- One of the two runners on which a spray drone lands.
- Datum: the runner's middle; distances run along it.
- Two legs meet it at ±65 mm, through tees that grip an 18 mm round over 40 mm. Each tee has an M3 cross screw at its centre, 20° off horizontal.
- Foam pads, 17.5 mm in the bore, are pushed on and cover 95 to 230 mm on both sides. Only they touch the ground.
- Ribbed plugs close the ends of an 18 mm tube.
- Hard landing: 384 N on each pad, spread along it. On a ridge it may all come at the outer end; the runner may then bend and be replaced.
- Mud, rain, fertiliser.
- Yearly need: 4,000.

Tees, pads and plugs all suit an 18 mm round tube, so only length, wall and alloy are left to settle. At 480 mm the tube runs 10 mm past each pad.

The pads lie outside the legs, so the span between the legs bends most. With a 1 mm wall the section modulus is 215 mm³. A load spread over the pad gives up to 384 N x 97.5 mm / 215 mm³ = 174 MPa, and 6061-T6 yields near 275 MPa. On a ridge under the pad's outer end the lever is 165 mm and the stress 295 MPa, so there the runner can bend. A 1.5 mm wall would prevent that, but add about 32 g to each 69 g runner.

Drawn tube is sawn, drilled in a jig and anodised against fertiliser. The two 3.4 mm cross holes sit inside the tees and near the sides of the tube, away from the top and bottom that the landing stretches and presses.

The part in CadQuery (millimetres):

```python
"""Skid. It runs along z from one end, so its middle, the brief's datum, is at z = 240; the cross holes run along x."""

import cadquery as cq

CLEARANCE = {3: 3.4, 4: 4.5, 5: 5.5}  # ISO 273 medium holes
LEG_D = 18
SKID_WALL = 1
LEG_Y = 65
SKID_L = 480

skid_holes = (
    cq.Workplane("YZ")
    .pushPoints([(0, SKID_L / 2 + y) for y in (-LEG_Y, LEG_Y)])
    .circle(CLEARANCE[3] / 2)
    .extrude(LEG_D, both=True)
)

result = (
    cq.Workplane("XY")
    .circle(LEG_D / 2)
    .circle(LEG_D / 2 - SKID_WALL)
    .extrude(SKID_L)
    .cut(skid_holes)
)
```
